Inside a vacuum robot, an encoder's lead, 1.9 mm across and insulated with soft PTFE, must be held in the corner between a flat floor and a round wall of 46 mm radius, clear of a 76 mm scale that turns on the same axis. The encoder's body, 80 mm across, leaves a channel 6 mm wide along the wall; the floor has an M2 thread at 42.25 mm radius, the lead is to be pressed into a room 1.8 mm wide and 1.7 mm high, and a fixed ring 5.3 mm above the floor limits the height, with the screw's 2 mm head included. Only the lead's own spring loads the holder, of which 1200 a year are needed for 1e-7 mbar, 50 °C and bakes at 80 °C.

The lead has to be gripped without being cut, in a vacuum that forbids ordinary plastics. PEEK gives off little gas, stands the bake and is kind to PTFE. At 1200 a year I mill the clamps from ground sheet and save a mould; tumbling then rounds the edges that the lead passes.

The block is 5.5 mm wide, 7 mm long and 3 mm high. Its diagonal of 8.9 mm cannot turn in the 6 mm channel, so one screw is enough. A rebate along the wall side, 1.7 mm high, holds the lead and squeezes it by 0.2 mm in height. The rest of the underside stands on the floor and takes the screw's force, so tightening cannot crush the lead further.

The 2.4 mm hole lies 0.75 mm off the middle, away from the rebate, which leaves about 0.75 mm of foot on either side. Block and screw head together stay 0.3 mm under the ring.

The part in OpenSCAD (millimetres):

```openscad
// Lead clamp. Stands on the web between an encoder head and the wall, which keep it from turning; its rebate holds the head's lead
// z = 0 on the web; the origin lies 43 from the axis of the encoder's scale, and x points to the wall.

$fn = 96;
eps = 0.01;

CLEARANCE = 2.4;  // M2
CAVITY_D = 92;  // round the encoders
LEAD_CLAMP = [5.5, 7, 3];  // length, width, height
LEAD_CLAMP_R = 43;
LEAD_SCREW_R = 42.25;
LEAD_SEAT = [1.8, 1.7];  // width, depth: the room that a clamp leaves for a lead of 1.9

// What the rebate leaves of a clamp's underside.
module lead_clamp_foot() {
    difference() {
        square([LEAD_CLAMP.x, LEAD_CLAMP.y], center = true);
        translate([CAVITY_D / 2 - LEAD_CLAMP_R, 0])
            square([2 * LEAD_SEAT[0], LEAD_CLAMP.y + 2 * eps], center = true);
    }
}

module clamp() {
    length = LEAD_CLAMP.x;
    width = LEAD_CLAMP.y;
    height = LEAD_CLAMP.z;

    difference() {
        union() {
            linear_extrude(LEAD_SEAT[1] + eps)
                lead_clamp_foot();
            translate([-length / 2, -width / 2, LEAD_SEAT[1]])
                cube([length, width, height - LEAD_SEAT[1]]);
        }
        translate([LEAD_SCREW_R - LEAD_CLAMP_R, 0, -eps])
            cylinder(d = CLEARANCE, h = height + 2 * eps);
    }
}

clamp();
```
